A chair caster turns on this stem, which pushes by hand into the chair leg's socket for the standard 11 x 22 mm stem, bored 11.1 mm with a 0.7 mm chamfer. Measured down from the leg's face, the caster's plastic sleeve begins at 3.7 mm. Its bore narrows from 9.78 mm at 4.7 to 9.49 at 21.4, passes a 9.0 mm bead, and narrows again from 9.0 at 24.4 to 8.86 at its floor, 31.3 down. A 6 mm hardened ball with its top at 29.3 mm takes the thrust. An 0.7 mm wire ring, centred 23.65 mm down and sprung out to 9.45 mm under the bead's 30 degree flank, must hold the sleeve on when the chair is lifted. In the socket, an open ring of 1.2 mm wire, 11.6 mm outside, gives the grip. The load is 350 N up to 25 mm off the axis, or 175 N sideways at the floor, 63.5 mm down. The shop makes 1,000,000 a year and can't harden steel.

The side knock is the worst load: 175 N x 61 mm is 10,700 N·mm under the collar, or 127 MPa in a 9.5 mm section. Low-carbon heading steel carries that unhardened. The stem is headed with its collar, steps and cup, the two grooves are turned, and it is zinc plated.

The shank is 10.95 mm. Its grip groove is 2.4 mm wide with a 7.8 mm root, deeper than the wire is thick, so the ring can be closed past its springback when it is sized. The 14.5 x 2.3 mm collar bears on the leg and stays 1.4 mm off the sleeve.

Below it, journals of 9.5 and 8.75 mm follow the stepped bore. The foot has a cup of 3.5 mm radius, roomier than the ball, so the journals take the side load. The lower groove has a square shoulder that pushes the ring in, and a 20 degree cone. That is steeper than the bead's flank, so a pull wedges the ring outward.

The part in FreeCAD (millimetres):

```python
"""Stem."""

import FreeCAD as App
import Part
from FreeCAD import Vector
from math import hypot, radians, tan

BLEND = 0.4                 # at the roots of flanges
STEM_D, STEM_H = 10.95, 22
TIP_D, TIP_H = 8, 0.9
COLLAR_D, COLLAR_H, COLLAR_EDGE, COLLAR_ROOT = 14.5, 2.3, 0.7, 0.8
GRIP_GROOVE_D, GRIP_GROOVE_W, GRIP_GROOVE_Z = 7.8, 2.4, 14  # deep enough for the ring to be closed past its springback
UPPER_D = 9.5                                               # the upper of two journals, which run in the sleeve's stepped bore
LOWER_D = 8.75
PIVOT_L, PIVOT_CHAMFER, STEP_Z, STEP_L = 28, 0.6, -10, 0.8
KEEP_APEX_D, KEEP_CONE, KEEP_ROOT, KEEP_UP = 7.1, 20, 0.2, 7  # KEEP_UP: from the foot to the shoulder
FOOT_Z = -COLLAR_H - PIVOT_L
KEEP_SHOULDER_Z = FOOT_Z + KEEP_UP
CUP_R, CUP_H = 3.5, 1                                       # in the stem's foot; roomy, so that the journal takes the side load


def keep_cone(r):
    """The point (r, z) on the cone of the stem's retaining groove."""
    return r, KEEP_SHOULDER_Z - (r - KEEP_APEX_D / 2) / tan(radians(KEEP_CONE))


def corners(body, *points):
    """The circular edges of the body through the points (r, z)."""
    return [e for e in body.Edges
            if isinstance(e.Curve, Part.Circle)
            and any(hypot(e.Curve.Radius - r, e.Curve.Center.z - z) < 1e-3 for r, z in points)]


shank, collar, upper, lower = STEM_D / 2, COLLAR_D / 2, UPPER_D / 2, LOWER_D / 2
grip = GRIP_GROOVE_D / 2
apex = (KEEP_APEX_D / 2, KEEP_SHOULDER_Z)

profile = [
    (0, FOOT_Z), (lower - PIVOT_CHAMFER, FOOT_Z), (lower, FOOT_Z + PIVOT_CHAMFER),
    keep_cone(lower), apex, (lower, KEEP_SHOULDER_Z),
    (lower, STEP_Z - STEP_L), (upper, STEP_Z), (upper, -COLLAR_H), (collar, -COLLAR_H), (collar, 0), (shank, 0),
    (shank, GRIP_GROOVE_Z), (grip, GRIP_GROOVE_Z),
    (grip, GRIP_GROOVE_Z + GRIP_GROOVE_W), (shank, GRIP_GROOVE_Z + GRIP_GROOVE_W),
    (shank, STEM_H - TIP_H), (TIP_D / 2, STEM_H), (0, STEM_H),
]
wire = Part.makePolygon([Vector(r, 0, z) for r, z in profile + profile[:1]])
stem = Part.Face(wire).revolve(Vector(0, 0, 0), Vector(0, 0, 1), 360)

stem = stem.makeFillet(COLLAR_EDGE, corners(stem, (collar, 0), (collar, -COLLAR_H)))
stem = stem.makeFillet(COLLAR_ROOT, corners(stem, (upper, -COLLAR_H)))
stem = stem.makeFillet(BLEND, corners(stem, (shank, 0), (shank, STEM_H - TIP_H)))
stem = stem.makeFillet(KEEP_ROOT, corners(stem, apex))
stem = stem.cut(Part.makeSphere(CUP_R, Vector(0, 0, FOOT_Z + CUP_H - CUP_R)))

result = stem
Part.show(result)
```
